A hand grip spins on this pin at the end of a trailer jack's crank.
- Crank: steel sheet 3.5 mm thick, with a 7.4 mm hole. The pin must stand square on it and never work loose.
- Grip: a hub 56 mm long, which rests on the crank. Its bore narrows to 10.3 mm at mid-length. Above the hub the grip is hollow, at least 20 mm across, for another 36 mm. The grip must turn freely and can't be allowed to come off.
- Load: 200 N sideways, centred 46 mm above the crank.
- Rain and road salt.
- 100,000 a year.

Cold heading makes this shape from C10C wire without cutting: a 10 mm shoulder, a head 15 mm across and 3 mm high, and a 7 mm tail. The steel stays soft enough to rivet.

The shoulder is 56.6 mm long. That leaves the hub 0.6 mm of end play, so riveting can't pinch it. The head holds the grip on and sits inside its hollow, away from the palm.

The tail goes through the sheet and is riveted to a head 10 mm across and 2.5 mm high, which clamps the sheet against the shoulder. The hand's 200 N × 46 mm = 9.2 N m gives 94 MPa in the shoulder. The tail would see about 270 MPa if it bent alone; the clamped faces share that, but the joint needs a load test. Zinc plating keeps rust off.

The part in CadQuery (millimetres):

```python
"""Grip spindle."""

import cadquery as cq

CRANK_T = 3.5
GRIP_PLAY = 0.3
GRIP_HUB_L = 56
SPINDLE_D, SPINDLE_HEAD_D, SPINDLE_HEAD_H = 10, 15, 3
TAIL_D = 7
RIVET_D = 10
RIVET_H = 2.5
SPINDLE_L = GRIP_HUB_L + 2 * GRIP_PLAY

spindle = (
    cq.Workplane("XY")
    .circle(SPINDLE_D / 2)
    .extrude(SPINDLE_L)
    .faces(">Z")
    .workplane()
    .circle(SPINDLE_HEAD_D / 2)
    .extrude(SPINDLE_HEAD_H)
    .faces("<Z")
    .workplane()
    .circle(TAIL_D / 2)
    .extrude(CRANK_T)
    .faces("<Z")
    .workplane()
    .circle(RIVET_D / 2)
    .extrude(RIVET_H)
)

result = spindle.faces("<Z or >Z").edges().fillet(RIVET_H / 2)
```
